Inside a robot's wrist beam, two parallel bores each hold a row of bearings, pressed together from the open end. One distance piece per bore bridges the long gap in the row.

- Bore: 42.02 mm diameter. Depths are from the beam's end face.
- Outer bearing: 42 outside and 9 wide, its inner face 8.3 deep. So it stands 0.7 proud of the end face, and must stay proud for the clamp to load it.
- Inner bearing: a 32004 tapered roller bearing. The outer ring's face is 104 deep, and measures 38.8 to 42 across; the cage stands out past it and needs 39 clear.
- Only the outer rings may be touched. A shaft of 25 and a nut of 32 turn inside.
- Axial load: allow 20 kN, including 3.7 kN of gear thrust.
- Both rows must end level under one common clamp, although their parts vary by several tenths.
- In oil. Two per robot, so 6,000 a year.

The gap is 104 - 8.3 = 95.7 mm, and that is the nominal length. The rows vary, so the fitter faces the pieces until both outer bearings stand level. That asks for a plain tube of soft steel with square ends, and S235 does it.

The wall follows from the bearing ring. A bore of 38 would clear the 32 mm nut by 3 mm all round, but it would reach 0.4 mm inside the ring's face, where the cage could rub on it. So I make it 39, which gives the cage its room and still uses nearly the whole ring face. Outside I take 41.9, so that the tube slides into the 42.02 bore yet stays in line with the rings.

With the bore at 39 that leaves 184 mm² of section, and 20 kN gives 109 MPa, well below yield. The tube is drawn stock, faced at both ends in the lathe and ground outside. I leave the ends without chamfers, to keep all of the narrow face.

The part in CadQuery (millimetres):

```python
"""Long spacer. z = 0 is its outer end, 8.3 deep in the bore, and z runs inward.

The X positions below run along the bore too, with the beam's end face at 670.
"""

import cadquery as cq

FOREARM_END = 670
WRIST_BEARING = {"bore": 20, "outside": 42, "width": 15, "cone": 15, "cup": 12}  # tapered roller bearings, ISO 355
PINION_SHOULDER_X, CUP_BACK = 816, WRIST_BEARING["width"] - WRIST_BEARING["cup"]
WRIST_SPAN = 45
STACK_NIP = 0.7
SHAFT_BEARING, SHAFT_BEARING_X = (25, 42, 9), FOREARM_END - STACK_NIP
SPACER_D = WRIST_BEARING["outside"] - 0.1
SPACER_BORE = 39  # the bore clears the inner bearing's cage
SPACER_LENGTH = PINION_SHOULDER_X - WRIST_SPAN + CUP_BACK - SHAFT_BEARING_X - SHAFT_BEARING[2]

result = (
    cq.Workplane("XY")
    .circle(SPACER_D / 2)
    .circle(SPACER_BORE / 2)
    .extrude(SPACER_LENGTH)
)
```
